- Job: top of a glue robot's base, and bed of its table axis.
- Datum: mid-stroke on the plane where the guide rails sit; u rearward, v left.
- Guide rails: two, 15 wide and 404 long, at v ±30, M3 screws at 40 pitch. They must lie parallel.
- Side rails of the base: ledges 7 mm below the datum. M5 screws from below at v ±162, u -167, -47, 73, 193; 6 mm dowels at v ±162, u -137 and 163.
- Room: 370 wide, u -237 to 261.
- Motor hung below at u 200: pilot 38.1, M4 on 47.14 square.
- Belt idler at u -205, with 5 mm of tensioning travel; its jack pushes on a 6 mm dowel at (-193, 10).
- Home switch: M3 at u -183.5, v ±4, plugged from below at u -176.
- End stops: M4 at u ±230, v ±31; earth wire at (230, -38).
- Load: 115 N. Glue drips on top.
- 400 a year.

The rails must be parallel, so one milled feature locates both. A channel 75 wide and 3 deep has its walls at v ±37.5, exactly the rails' outer edges. It is 440 long, so its 6 mm corner radii stay clear of the rail ends.

I use 12 mm 6061 plate, milled to 10 mm. That leaves 7 mm under the rails for the M3 and M4 threads, and full thickness at the edges. There the M5 threads and dowel holes are blind from below: the M5 drill goes 8.1 deep and leaves 1.9 mm, so none of them opens upward to the glue.

The outline is 498 x 369, 0.5 mm short of each side rail. The motor's pilot bore is 38.2. A 4.5 mm slot lets the idler move, and a 10 mm hole passes the switch's plug. One M4 thread at the rear takes an earth wire. Underside and outline are milled first, then the top and the channel, on a vacuum table.

The model, in CadQuery:

```python
"""Deck. The top of the base, and the bed of the Y axis: the channel's walls line up the rails."""

import cadquery as cq

PITCH = {2: 0.4, 3: 0.5, 4: 0.7, 5: 0.8, 6: 1, 8: 1.25}
CLEARANCE = {2: 2.4, 3: 3.4, 4: 4.5, 5: 5.5, 6: 6.6, 8: 9}
DOWEL_SEAT = {3: 2.98, 4: 3.98, 6: 5.98}  # reamed for an ISO 2338 dowel's press fit
BASE_W, BASE_L = 400, 498
DECK_T = 10
RAIL_W = 15
LEDGE_SCREW_IN = 38
LEDGE_X = BASE_W / 2 - LEDGE_SCREW_IN
DECK_SCREW_YS = (70, 190, 310, 430)
DECK_DOWEL_YS = (100, 400)
DECK_EARTH_AT = (38, 467)
BED_T = 7
MOTOR_PITCH = 47.14
PILOT_BORE = 38.2
TENSION = 5
TONGUE_US = (7, 13)
JACK_DOWEL = (12, 10)
SENSOR_SCREWS = [(7.5, -4), (7.5, 4)]
LEAD_HOLE = 10
MGN15 = dict(rail=(15, 10), pitch=40, seat=5.5, block=(42, 32), gap=4, top=16, holes=(20, 25), thread=4)
Y_MID = 237
Y_AXIS = dict(guide=MGN15, rail=404, rails=(-30, 30), belt=0, pulley=200, idler=-205,
              anchor=(0, 0), sensor=cq.Location((-176, 0, 0), (0, 0, 1), 180))
DECK_W = DECK_T - BED_T
CHANNEL = (440, 75)
Y_COVER_L = 480
Y_COVER_W = 100
Y_STRIP_T = 3
END_BLOCK = (20, Y_COVER_W - 2 * Y_STRIP_T, 18)
END_BLOCK_SCREW_V = 31


def about(size, middle=0):
    """The two ends of a size that lies about its middle."""
    return middle - size / 2, middle + size / 2


def corners(pitches, middle=(0, 0)):
    """The four points of a rectangular hole pattern."""
    return [(x, y) for x in about(pitches[0], middle[0]) for y in about(pitches[1], middle[1])]


def under(place, points):
    """The hole pattern of a placed piece, on the face that carries it."""
    return [(place * cq.Location((x, y, 0))).toTuple()[0][:2] for x, y in points]


def level(part, z):
    return part.copyWorkplane(cq.Workplane("XY", origin=(0, 0, z)))


def drill_through(part, points, d):
    return level(part, DECK_W).pushPoints(points).hole(d)


def drill_blind(part, points, d, depth):
    return level(part, -BED_T).pushPoints(points).circle(d / 2).cutBlind(depth)


def tap_blind(part, points, size, depth):
    pitch = PITCH[size]
    part = drill_blind(part, points, size, depth)
    return drill_blind(part, points, size - pitch, depth + 2 * pitch)


def ream_blind(part, points, d, depth):
    part = drill_blind(part, points, d, depth)
    return drill_blind(part, points, round(d - 0.2, 1), depth + 1)


def rail_holes(axis):
    pitch = axis["guide"]["pitch"]
    count = int(axis["rail"] // pitch)
    return [(k - (count - 1) / 2) * pitch for k in range(count)]


def motor_screws(axis):
    return corners((MOTOR_PITCH, MOTOR_PITCH), (axis["pulley"], axis["belt"]))


def bed_features(part, axis):
    """Motor pilot (NEMA 23), tension slot, and the holes for jack dowel, rails, home switch and its plug"""
    # The idler stands so that the belt's anchored run is parallel to the rail.
    idler_u, idler_v = axis["idler"], axis["anchor"][1]
    part = drill_through(part, [(axis["pulley"], axis["belt"])], PILOT_BORE)
    part = (
        level(part, DECK_W)
        .pushPoints([(idler_u + TONGUE_US[1] / 2, idler_v)])
        .slot2D(TENSION + TONGUE_US[1] + CLEARANCE[4], CLEARANCE[4])
        .cutBlind(-DECK_T)
    )
    part = drill_through(part, [(idler_u + JACK_DOWEL[0], idler_v + JACK_DOWEL[1])], DOWEL_SEAT[6])
    part = drill_through(part, motor_screws(axis), 4)
    part = drill_through(part, [(u, v) for u in rail_holes(axis) for v in axis["rails"]] + under(axis["sensor"], SENSOR_SCREWS), 3)
    return drill_through(part, under(axis["sensor"], [(0, 0)]), LEAD_HOLE)


def end_block_screws():
    return corners((Y_COVER_L - END_BLOCK[0], 2 * END_BLOCK_SCREW_V))


channel = (
    cq.Workplane("XY")
    .box(*CHANNEL, DECK_W, centered=(True, True, False))
    .edges("|Z")
    .fillet(6)
)
deck = (
    cq.Workplane("XY", origin=(-Y_MID, 0, -BED_T))
    .box(BASE_L, BASE_W - 2 * RAIL_W - 1, DECK_T, centered=(False, True, False))
    .cut(channel)
)
deck = bed_features(deck, Y_AXIS)
deck = drill_through(deck, end_block_screws() + [(DECK_EARTH_AT[1] - Y_MID, -DECK_EARTH_AT[0])], 4)
deck = tap_blind(deck, [(y - Y_MID, v) for y in DECK_SCREW_YS for v in (-LEDGE_X, LEDGE_X)], 5, 6.5)
deck = ream_blind(deck, [(y - Y_MID, v) for y in DECK_DOWEL_YS for v in (-LEDGE_X, LEDGE_X)], DOWEL_SEAT[6], 6.5)

result = deck
```
